A fixed axle that also houses the motor of a rover's wheel. Positions are along the axle from the tyre's middle, positive toward the supporting bracket.
- Two ball bearings of 30 mm bore sit at −8 to −4 and 14 to 18 mm. The wheel must come off by hand with both of them.
- The bracket's 28.2 mm bore runs from 22 to 31 mm and is bonded on. It has a key 4.7 mm wide and 5 mm deep at the lower side of the outer end.
- The gearmotor is 25 mm in diameter and 46.5 mm long, and must not stand out past 31 mm. Its face has a 7 mm boss, 2.4 mm high, and two M3 threads 17 mm apart.
- A 3 mm lead leaves upward at the bracket end.
- The wheel's drive hub turns beyond −19 mm.
- Load: 17.8 N at the tyre, and 0.8 N m of motor reaction.
- Nine a year.

Bearings that slide off by hand need a true, smooth seat, so the tube is turned from 6061-T6 bar in two set-ups and anodised black. The seat is 29.98 mm in diameter. With a 25.3 mm bore for the motor, 2.3 mm of wall remains.

A 32 mm collar from 18 to 22 mm stops the inner bearing on one side and the bracket on the other. Beyond it a 28 mm spigot enters the bracket. The wheel bends it with 17.8 × 22 = 392 N mm, about 0.5 MPa, so the diameters follow from motor and bearings, not from strength.

The motor bears on a 2.5 mm end wall at −16 mm and ends at 30.5 mm, inside the tube. Its two screws are countersunk to stay clear of the turning hub.

One slot, 5 mm wide and 5.5 mm deep, is milled right across the outer end. Its lower half takes the bracket's key, and its upper half lets the lead out.

The model, in FreeCAD:

```python
"""Axle tube."""

import FreeCAD as App
import Part
from FreeCAD import Vector

M3_CLEAR = 3.2
M3_SINK = 6.8
LEAD_IN = 0.4
POCKET_PLAY = 0.3
SLIDE_PLAY = 0.02
BOSS_D = 7
BRACKET_IN = 22
BRACKET_OUT = 31
MOTOR_D = 25
MOTOR_FACE = -16
MOTOR_FLANGE = 2.5
MOTOR_SCREW_X = 8.5
BEARING_BORE = 30
BEARING_WIDTH = 4
BEARING_Z = (-8, 14)
BEARING_END = BEARING_Z[1] + BEARING_WIDTH
TUBE_NOSE, TUBE_BORE, TUBE_COLLAR_D, TUBE_SPIGOT_D = MOTOR_FACE - MOTOR_FLANGE, MOTOR_D + POCKET_PLAY, 32, 28
LEAD_SLOT, LEAD_SLOT_DEPTH = 5, 5.5


def half_section(points):
    """A closed outline of (radius, z), to be revolved about z."""
    corners = [Vector(0, r, z) for r, z in points]
    return Part.Face(Part.makePolygon(corners + corners[:1]))


def make_axle_tube():
    """Holds the motor inside; the wheel's bearings slide on outside. Its slot takes the bracket's key on one side and the lead on the other."""
    seat, collar, spigot = (BEARING_BORE - SLIDE_PLAY) / 2, TUBE_COLLAR_D / 2, TUBE_SPIGOT_D / 2
    bore, boss = TUBE_BORE / 2, (BOSS_D + POCKET_PLAY) / 2
    tube = half_section([
        (boss, TUBE_NOSE),
        (seat - LEAD_IN, TUBE_NOSE),
        (seat, TUBE_NOSE + LEAD_IN),
        (seat, BEARING_END),
        (collar, BEARING_END),
        (collar, BRACKET_IN),
        (spigot, BRACKET_IN),
        (spigot, BRACKET_OUT - LEAD_IN),
        (spigot - LEAD_IN, BRACKET_OUT),
        (bore + LEAD_IN, BRACKET_OUT),
        (bore, BRACKET_OUT - LEAD_IN),
        (bore, MOTOR_FACE),
        (boss, MOTOR_FACE),
    ]).revolve(Vector(0, 0, 0), Vector(0, 0, 1), 360)

    slot_corner = Vector(-LEAD_SLOT / 2, -TUBE_COLLAR_D / 2, BRACKET_OUT - LEAD_SLOT_DEPTH)
    tube = tube.cut(Part.makeBox(LEAD_SLOT, TUBE_COLLAR_D, LEAD_SLOT_DEPTH, slot_corner))

    for x in (-MOTOR_SCREW_X, MOTOR_SCREW_X):
        base = Vector(x, 0, TUBE_NOSE)
        hole = Part.makeCylinder(M3_CLEAR / 2, MOTOR_FLANGE, base)
        sink = Part.makeCone(M3_SINK / 2, M3_CLEAR / 2, (M3_SINK - M3_CLEAR) / 2, base)
        tube = tube.cut(hole.fuse(sink))
    return tube


result = make_axle_tube()
Part.show(result)
```
